- Task: hold the elbow motor inside a robot's lower arm, and let its belt be fitted and tensioned.
- Datum: the shoulder axis, seen from the side; x forward, z up the arm.
- Driven pulley: at (0, 350). Motor axis: at (−4.7, 170.1).
- Motor: 1.7 kg, 60 mm square with corners on 78 mm, spigot 50 mm, four M4 on 70 mm. It hangs behind the plate, turned 20° from x toward z to clear a wall.
- Arm: three flat lugs, 16 mm round and 25 mm deep, with M4 threads at (−41, 226), (32, 226) and (8.6, 133.4).
- The belt needs 1.5 mm of motor travel each way, and pulls with up to 150 N.
- A cover's wall runs 47 mm from the motor axis at the lower end.
- Ten a year, in a closed, dry housing.

The motor must slide along the belt, then stay put. A flat plate of 3 mm S235 does both. It is laser cut and zinc plated, needs no bend, and is thin enough to fit under the cover.

Its outline runs round two upper screws and a disc of 39.2 mm radius, which just covers the motor's corners. A 50.3 mm hole centres the spigot. The four motor holes are turned by 20° with the motor.

The three fixing holes are upright slots with 3 mm between their end centres: 1.5 mm toward the driven pulley to slip the belt on, and 1.5 mm away to tension it. The belt runs only 1.5° off upright, so the slots need no slant. But with the lower lug fully round, the motor can't use all of the way down: its side lies 30 mm from its axis and the lug begins at 31 mm, so they meet after 1.1 mm, 0.4 mm short of the need. The arm's designer is therefore asked to take 1.5 mm off that lug's side toward the motor, over its full depth. This leaves a gap of 1.1 mm with the motor 1.5 mm down, and 4.5 mm of metal beside the thread. The arm's cast wall under the motor needs room too: it lies 40.5 mm from the motor axis, and the motor's lower corner comes to 40.4 mm, a gap that no sand casting can be trusted to keep. It is asked to go back to 41.5 mm there, which also leaves 1.1 mm. Both changes must be made before the plate is: until then, the motor still lacks 0.4 mm of its way down.

The lower screw sits at the disc's edge, in a round lobe of 11 mm. It reaches 44.5 mm from the motor axis, and clears the cover by 1.1 mm with the plate 1.5 mm down. The screws' play in the slots lets the plate drop 0.25 mm more, which still leaves a gap of 0.85 mm; a lobe of 13 mm would foul the cover there by 0.15 mm. Below the slot, 1.75 mm of steel is left. The model below shows only the plate, so the changes to the arm aren't in it. Three tightened M4 screws hold 150 N by friction with ease.

The part in CadQuery (millimetres):

```python
"""Elbow (J3) motor plate, drawn flat from the shoulder axis: x is forward, y is up the arm (the brief's z), and z points toward the motor."""

import math
import cadquery as cq

CLEAR = {2.5: 2.9, 3: 3.4, 4: 4.5, 5: 5.5, 6: 6.6, 8: 9, 10: 11, 12: 13.5}


def outline(circles):
    """Arcs and tangents round circles (u, v, radius) that are listed anticlockwise."""
    def rim(c, a):
        return c[0] + c[2] * math.cos(a), c[1] + c[2] * math.sin(a)

    pairs = list(zip(circles, [*circles[1:], circles[0]]))
    normals = [math.atan2(b[1] - a[1], b[0] - a[0]) - math.acos((a[2] - b[2]) / math.dist(a[:2], b[:2])) for a, b in pairs]
    wire = cq.Workplane("XY").moveTo(*rim(circles[0], normals[-1]))
    for k, (a, b) in enumerate(pairs):
        start, end = normals[k - 1], normals[k]
        wire = wire.threePointArc(rim(a, start + (end - start) % math.tau / 2), rim(a, end)).lineTo(*rim(b, end))
    return wire.close()


def radial(centre, radius, angle):
    return centre[0] + radius * math.cos(math.radians(angle)), centre[1] + radius * math.sin(math.radians(angle))


LOWER_L = 350
SERVO_400_PCD = 70
SERVO_400_HOLES = [45, 135, 225, 315]
SERVO_400_PILOT = 50
BELT_J3_CENTRES = 180
PLATE_T = 3
J3_MOTOR = radial((0, LOWER_L), BELT_J3_CENTRES, 268.5)
CROTCH_TILT = 20
J3_PLATE_SCREWS = [(-41, 226), (32, 226), radial(J3_MOTOR, 39, 290)]


def slots(body, points, size, angle):
    """They let a motor come 1.5 nearer for its belt to go on, and go as far back to tension it."""
    return body.pushPoints(points).slot2D(3 + CLEAR[size], CLEAR[size], angle).cutThruAll()


a, b, c = J3_PLATE_SCREWS
motor_screws = [radial(J3_MOTOR, SERVO_400_PCD / 2, angle + CROTCH_TILT) for angle in SERVO_400_HOLES]

part = (
    outline([(*b, 7), (*a, 7), (*J3_MOTOR, 39.2)])
    .extrude(PLATE_T)
    .union(cq.Workplane("XY").pushPoints([c]).circle(11 / 2).extrude(PLATE_T))  # small enough to clear the cover with the plate at its lowest
    .pushPoints([J3_MOTOR])
    .circle((SERVO_400_PILOT + 0.3) / 2)
    .cutThruAll()
    .pushPoints(motor_screws)
    .circle(CLEAR[4] / 2)
    .cutThruAll()
)
part = slots(part, J3_PLATE_SCREWS, 4, 90)

result = part
```
